- Datum: x from the module's middle, y back from the front plate, z up from the circuit board.
- Live parts to enclose: x 15 to 37 for y 13 to 68, and x −5 to 37 for y 68 to 114. The tallest, at x 20.7 to 36.7 and y 100.6 to 112.6, is 28 mm and gives off heat. Loose 2 mm leads must not get in.
- The mains inlet, 22 wide and 15.5 high at x 27.9, reaches from the plate back to y 20.2.
- A bracket's face stands at x 43 as far as y 107. The board ends at y 116.
- Overhead: lamp leads at z 19 as far as y 15.5, and a board at z 30.4 as far as y 45.
- The board has holes at (9.7, 20.5), (−10.3, 111) and (46, 111). Screws of 2.9 mm come up through them and stand 6.7 mm proud.
- No earth; air at 50 °C; tools without moving cores; 50,000 a year.

This is the barrier between mains and the loose 2 mm leads, so it is moulded in flame-retardant polycarbonate, which insulates. Walls are 1.2 mm with 3° of draft.

The plan is an L that follows the live area and stays 0.3 mm off the bracket. The roof is 17.4 mm high at the front, under the lamp leads. It slopes up between y 17 and 56 to 33 mm, which clears the tallest part. At the upper board's rear edge it is still 1.8 mm below that board. A front opening straddles the inlet.

Heat leaves through 35 slots, 1.4 mm wide, so a 2 mm lead cannot enter. Some run over the roof's edge and down the left-hand walls to 10 mm above the board. Blades in the cavity form them along the opening direction, so the mould needs no side cores.

Three outside ears, 8 mm high with 2.5 mm pilot holes, take the screws.

The part in CadQuery (millimetres):

```python
"""Mains cover."""

from math import radians, tan
import cadquery as cq

SCREW_X = 46
BOARD_W = 98
MAIN_BACK = 116
BRACKET_W = 6
BRACKET_X = SCREW_X - BRACKET_W / 2  # the bracket's inner face
COVER_T = 1.2
COVER_DRAFT = 3
COVER_R = 3.5
COVER_EDGE_R = 1.6
COVER_PLAY = 0.3
COVER_H = 33
COVER_FRONT, COVER_NECK, COVER_LEFT, COVER_RIGHT = 11, (13, 66.5), -7, BRACKET_X - COVER_PLAY
COVER_PLAN = [(COVER_NECK[0], COVER_FRONT), (COVER_RIGHT, COVER_FRONT), (COVER_RIGHT, MAIN_BACK), (COVER_LEFT, MAIN_BACK),
              (COVER_LEFT, COVER_NECK[1]), COVER_NECK]
COVER_NOSE_H, COVER_SLOPE = 17.4, (17, 56)  # the roof lies low under the lamp leads, and rises between these two y
EAR_D = 6.2
EAR_REACH = 3.3
EAR_H = 8
EAR_PILOT_D = 2.5
EAR_FRONT_Y = 20.5
EAR_REAR_Y = 111
EARS = [(COVER_NECK[0], EAR_FRONT_Y, -1), (COVER_LEFT, EAR_REAR_Y, -1), (COVER_RIGHT, EAR_REAR_Y, 1)]  # x of the wall, y, side
COVER_SCREWS = [(x + side * EAR_REACH, y) for x, y, side in EARS]
VENT_W, VENT_PITCH, VENT_SILL = 1.4, 3.5, 10  # narrower than the loose 2 mm leads
VENTS = [(12, 36, 46, 11), (-8, 10, 91.5, 12), (15, 38, 91.5, 12)]  # from x, to x, middle y, count
INLET_X = 27.9
INLET_BODY = (22, 22, 15.5)


def cover_block(height, inset=0):
    """The outside of the cover, or with an inset the room in it."""
    plan = cq.Wire.makePolygon([cq.Vector(x, y, 0) for x, y in COVER_PLAN], close=True)
    plan = plan.fillet2D(COVER_R, plan.Vertices())
    if inset:
        plan = plan.offset2D(-inset)[0]
    above = (
        cq.Workplane("YZ")
        .polyline([(0, COVER_NOSE_H - inset), (COVER_SLOPE[0], COVER_NOSE_H - inset), (COVER_SLOPE[1], COVER_H - inset), (0, COVER_H)])
        .close()
        .extrude(BOARD_W, both=True)
    )
    block = cq.Workplane("XY").add(plan).toPending().extrude(height - inset, taper=COVER_DRAFT).cut(above)
    roof = block.faces().filter(lambda face: face.normalAt().z > 0.5)
    return roof.edges().fillet(COVER_EDGE_R - inset)


def cover_room():
    """The room in the cover, open at the front where it straddles the inlet."""
    return (
        cq.Workplane("XY")
        .center(INLET_X, COVER_FRONT)
        .rect(INLET_BODY[0] + 2 * (COVER_PLAY + INLET_BODY[2] * tan(radians(COVER_DRAFT))), 2 * COVER_R)
        .extrude(INLET_BODY[2] + COVER_PLAY, taper=COVER_DRAFT)
        .union(cover_block(COVER_H, COVER_T))
    )


def cover_ears(height, hole_d):
    holes = cq.Workplane("XY").pushPoints(COVER_SCREWS).circle(hole_d / 2).extrude(height)
    return (
        cq.Workplane("XY")
        .pushPoints([(x + side * EAR_REACH / 2, y) for x, y, side in EARS])
        .slot2D(EAR_REACH + EAR_D, EAR_D)
        .extrude(height, taper=1)
        .cut(holes)
    )


cover = cover_block(COVER_H).union(cover_ears(EAR_H, EAR_PILOT_D)).cut(cover_room())
for x0, x1, y, count in VENTS:
    vents = (
        cq.Workplane("XY", origin=(0, 0, COVER_H))
        .center((x0 + x1) / 2, y)
        .rarray(1, VENT_PITCH, 1, count)
        .rect(x1 - x0, VENT_W)
        .extrude(VENT_SILL - COVER_H, taper=0.5)
    )
    cover = cover.cut(vents)

result = cover
```
